Three gears in the side of a robot's wrist run in grease, and this part closes their room. The datum is the bend axis on the housing's flat joint face. The joint is sealed with liquid gasket. The face reaches 121 mm forward, 57 mm back and 48 mm up and down. It has six M6 threads, in pairs above and below the middle: 94 mm forward at ±37, 33 mm forward at ±38, and 42 mm back at ±33. The gears are 40.5 mm across and stand at 0, 37.5 and 75 mm forward, 1 mm proud of the face. The middle one's pin stands 3 mm proud. Grease goes in here through an R1/8 taper thread, closed by a plug 8 mm long. The wrist enters machines, so the part should be low and withstand knocks. 1,200 are made a year.

The varying thickness suits a casting better than plate, so it is sand-cast in A356 and only the joint face is milled. The rim follows the housing's outline and is 9 mm thick, which takes a knock and gives the M6 heads a 5 mm counterbore.

Behind it a pocket 4.5 mm deep clears the gears by 3.5 mm and the pin by 1.5 mm. It is 49.5 mm wide at its mouth, 4.5 mm past the gears' tips on each side.

That leaves a 4.5 mm wall, too thin for an 8 mm taper plug. A low crown raises the middle by 5 mm, so the R1/8 thread has 9.5 mm of metal. The port is 18 mm forward, over the place where the first two gears meet. The crown's sides lean in by 30°, so nothing catches on them. All holes are drilled from the crown's side.

CAD program (FreeCAD, mm):

```python
"""Wrist cover. The y axis is the bend axis, and the joint face lies at y = -67. Forward is -x, up is +z, and the crown faces -y."""

import math

import FreeCAD as App
import Part
from FreeCAD import Vector

STOCK = 3  # sets how far the cutters reach outside the finished faces; this casting has 2 mm to mill off its joint face
R1_8 = 9.73
CLEAR = {3: 3.4, 4: 4.5, 5: 5.5, 6: 6.6, 8: 9, 10: 11, 12: 13.5, 16: 17.5}


def outline(points, level, radius=0, inset=0):
    """A wire with rounded corners, from (x, z) points in anticlockwise order; a third number on a point is that corner's own radius."""
    arcs = []
    for i, p in enumerate(points):
        before, after = points[i - 1], points[(i + 1) % len(points)]
        # outward normals of the two sides that meet here
        n1 = Vector(p[1] - before[1], 0, before[0] - p[0]).normalize()
        n2 = Vector(after[1] - p[1], 0, p[0] - after[0]).normalize()
        r = p[2] if len(p) > 2 else radius
        if n1.x * n2.z - n1.z * n2.x < 0:
            r = -r  # a hollow corner has its centre outside
        centre = Vector(p[0], level, p[1]) - (n1 + n2) * (r / (1 + n1.dot(n2)))
        arcs.append([centre + n * (r - inset) for n in (n1, (n1 + n2).normalize(), n2)])
    edges = []
    for i, arc in enumerate(arcs):
        edges.append(Part.Arc(*arc).toShape())
        edges.append(Part.LineSegment(arc[2], arcs[(i + 1) % len(arcs)][0]).toShape())
    return Part.Wire(edges)


def prism(level, points, height, radius=0, taper=0):
    """An outline, in x and z, extruded towards -y from a level and narrowing by the taper angle."""
    inset = height * math.tan(math.radians(taper))
    return Part.makeLoft([outline(points, level, radius), outline(points, level - height, radius, inset)], True, True)


def corners(u0, u1, v0, v1):
    return [(u0, v0), (u1, v0), (u1, v1), (u0, v1)]


def eased(shape, level, radius):
    """The shape with its edges at one level rounded."""
    edges = [e for e in shape.Edges if all(abs(v.Y - level) < 0.01 for v in e.Vertexes)]
    return shape.makeFillet(radius, edges)


def rod(d, low, high, x, z):
    """A cylinder along y."""
    return Part.makeCylinder(d / 2, high - low, Vector(x, low, z), Vector(0, 1, 0))


WRIST_MODULE = 1.5
CROSS_TEETH = 25  # the three spur gears under the cover
CROSS_X = -2 * WRIST_MODULE * CROSS_TEETH
SEAT_Y = -67
CHEEK = [(-121, -30, 20), (-100, -47, 20), (-33, -48, 100), (57, -43, 14), (57, 43, 14), (-33, 48, 100), (-100, 47, 20), (-121, 30, 20)]
COVER_T = 9
COVER_CROWN = 14
COVER_SCREWS = [(x, side * z) for x, z in ((-94, 37), (-33, 38), (42, 33)) for side in (-1, 1)]
COVER_RISE = [(-62, -22), (2, -22), (14, -27), (48, -27)]
COVER_PORT = (-18, 0)


def cover_casting():
    top, crown = SEAT_Y - COVER_T, SEAT_Y - COVER_CROWN
    plate = eased(prism(SEAT_Y + 2, CHEEK, COVER_T + 2, taper=3), top, 2.5)
    rise_points = [*COVER_RISE, *[(x, -z) for x, z in COVER_RISE[::-1]]]
    rise = eased(prism(top + 1, rise_points, COVER_CROWN - COVER_T + 1, 9, 30), crown, 2)
    recess = prism(SEAT_Y + 3, corners(CROSS_X - 25, 25, -25, 25), 7.5, 22, 5)
    return plate.fuse(rise).removeSplitter().cut(recess)


# the stock that a face mill takes off the joint face
cuts = [rod(230, SEAT_Y, SEAT_Y + 3 * STOCK, -33, 0)]

# screw holes
face = SEAT_Y - COVER_T
for x, z in COVER_SCREWS:
    cuts.append(rod(CLEAR[6], face, face + COVER_T + 3, x, z))
    cuts.append(rod(12, face - STOCK - 1, face + 5, x, z))

# grease port
face = SEAT_Y - COVER_CROWN
cuts.append(rod(R1_8, face - 1, face + 11, *COVER_PORT))

cover = cover_casting()
for tool in cuts:
    cover = cover.cut(tool)

result = cover.removeSplitter()
Part.show(result)
```
